The ABS top cap of a robot, 3 mm thick, is screwed down from above onto an aluminium plate, and at each of four screws something must hold the two apart. The cap's inner face lies 41.5 mm above the plate; an M5 screw, 50 mm long under its head, passes a 6 mm hole in the cap with a 1 mm washer on top and ends in a thread in the 5 mm plate. Two of these places stand 34 mm either side of an emergency stop button that may be struck with 150 N. The piece is fixed to the cap for good, so that nothing falls out in service, and 1,200 are needed a year.

Since it stays on the cap, the boss is ABS too and is bonded in place. A plain tube does the whole job: 14 mm rod, sawn to 41.35 mm and drilled through. The missing 0.15 mm is the glue line.

The bore is 6 mm, the same as the cap's hole. It clears the M5 screw, and a pin through both holes centres the boss while the glue sets. Washer, cap, glue and boss add up to 45.5 mm, so the screw has 4.5 mm left in the plate's thread.

The ring's section is 126 mm². If the two bosses beside the button share a 150 N blow, each bears 0.6 MPa. The tube could be thinner for that, but the 14 mm end also gives the glue and the screw's clamping force a broad seat.

The model, in build123d:

```python
"""Rear boss. A pin through the cap's screw hole sets it for bonding."""

from build123d import *

FOOTED = (Align.CENTER, Align.CENTER, Align.MIN)
SKIN = 3
MID_Z = 610
CAP_TOP = 950
BOND = 0.15  # glue line
PLATE = 5
CLEAR = 288
BOTTOM_Z, MIDDLE_Z, TOP_Z = (MID_Z - PLATE / 2 + k * (CLEAR + PLATE) for k in (-1, 0, 1))
BOSS_D = 14
CAP_HOLE = 6
REAR_BOSS_L = CAP_TOP - SKIN - BOND - TOP_Z - PLATE
outer = BOSS_D
bore = CAP_HOLE
length = REAR_BOSS_L

with BuildPart() as ring:
    Cylinder(outer / 2, length, align=FOOTED)
    Hole(bore / 2)

result = ring.part
```
